Bearing and seal housing for the drive shaft of a pool robot. Distances run outward from the motor housing's face.

- The motor housing has a 47 mm spigot, 7 mm long, with an O-ring 47 × 2 lying between 2.4 and 5.2 mm. A 49.9 mm shoulder fills the space before it.
- A plate, 46.8 mm across, lies on the spigot from 7 to 10 mm and must be clamped at its edge. Screw heads on it reach a radius of 20 mm and stand to 13.1 mm.
- Three bosses for 3.5 mm screws end at 10 mm, on a 64 mm circle at 20, 140 and 225 degrees.
- It holds one 608 bearing and two 8 × 22 × 7 lip seals on the 8 mm shaft. A loose spacer, 21.6 mm across, stands on the gearbox from 9.5 to 24.2 mm and keeps them from being pushed inward by the water.
- It passes a 28.1 mm chassis window, 27 to 30 mm out, which must locate it. A pinion turns from 54 mm outward.
- The bearing load is up to 370 N; water pressure is 49 kPa.
- 60,000 a year.

Bearing and seals share a 22 mm seat, so one straight bore can hold all three in line. The body is moulded in glass-filled polypropylene with stock in the bore, then bored to 21.98 mm, because a drafted moulded hole would not grip all three alike.

The seals sit outermost, against a 2.6 mm end wall with a 9.2 mm shaft hole. The bearing follows, 24.4 to 31.4 mm from the housing's face. That puts it inside the chassis window, so its 370 N goes straight into the chassis. The barrel is about 27.8 mm there, some 0.3 mm free in the window. Over the bearing's 22 × 7 mm the load is 2.4 MPa.

The wide skirt covers the O-ring with 1.6 mm of radial room, a 20 % squeeze, and its flared mouth leads the ring in. A step at 10 mm clamps the plate's edge while clearing the screw heads. Three ears, 2.6 mm thick, take the screws. The end at 48 mm leaves 6 mm to the pinion.

The model, in FreeCAD:

```python
"""Snout. Shuts the drive end: an O-ring on the motor housing's spigot, two lip seals and a ball bearing round the shaft. Z runs outward from the housing's face."""

import math
import FreeCAD as App
import Part
from FreeCAD import Vector

WALL = 2.6
SCREW = 3.5
CLEAR = 1.12
UNIT_END = -122
SPIGOT_D, SNOUT_END, SNOUT_SCREWS, SNOUT_PCD = 47, 170, (20, 140, 225), 64
GLAND, GLAND_DEPTH = (2.4, 5.2), 1.6  # for the snout's O-ring: from and to, off the motor housing's face
SNOUT_BORE, SNOUT_MOUTH = 21.98, 13.6  # 22 N7 for bearing and seals, and where it begins


def slope(degrees):
    return math.tan(math.radians(degrees))


def path(points):
    """The straight edges through points of (radius, z)."""
    return Part.makePolygon([Vector(x, 0, z) for x, z in points]).Edges


r, seat, end, gland = SPIGOT_D / 2, SNOUT_BORE / 2, SNOUT_END + UNIT_END, SPIGOT_D / 2 + GLAND_DEPTH
fillet = 0.4
start = (r + 3.9, 0.4)
outside = path([start, (r + 4.1, 10), (r + 4.1, 12.6), (r + 0.3, 12.6), (r + 0.2, 16.2), (14.1, 16.2), (13.6, end - 0.8), (12.8, end),
                (4.6, end), (4.6, end - WALL), (seat - fillet, end - WALL)])
bend = fillet * (1 - math.sqrt(0.5))
corner = Part.Arc(Vector(seat - fillet, 0, end - WALL),
                  Vector(seat - bend, 0, end - WALL - bend),
                  Vector(seat, 0, end - WALL - fillet)).toShape()
inside = path([(seat, end - WALL - fillet), (seat, SNOUT_MOUTH + 2), (seat + 0.6, SNOUT_MOUTH), (r - 2.7, SNOUT_MOUTH), (r - 2.6, 10), (r + 0.1, 10),
               (r + 0.2, GLAND[1]), (gland, GLAND[1]), (gland, 2.7), (gland + 2.3 * slope(20), 0.4), start])  # the mouth leads the O-ring in
profile = Part.Face(Part.Wire(outside + [corner] + inside))
snout = profile.revolve(Vector(0, 0, 0), Vector(0, 0, 1), 360)

# a screw lug on +x, with its outer corners rounded
tip = SNOUT_PCD / 2 + 5
lug = Part.makeBox(tip - r, 10, 2.6, Vector(r, -5, 10))
lug = lug.makeFillet(4.9, [e for e in lug.Edges if e.CenterOfMass.x > tip - 0.01 and e.BoundBox.ZLength > 1])
lug = lug.cut(Part.makeCylinder(round(CLEAR * SCREW, 1) / 2, 5, Vector(SNOUT_PCD / 2, 0, 9)))

lugs = [lug.rotated(Vector(0, 0, 0), Vector(0, 0, 1), angle) for angle in SNOUT_SCREWS]
snout = snout.multiFuse(lugs).removeSplitter()

result = snout
Part.show(result)
```
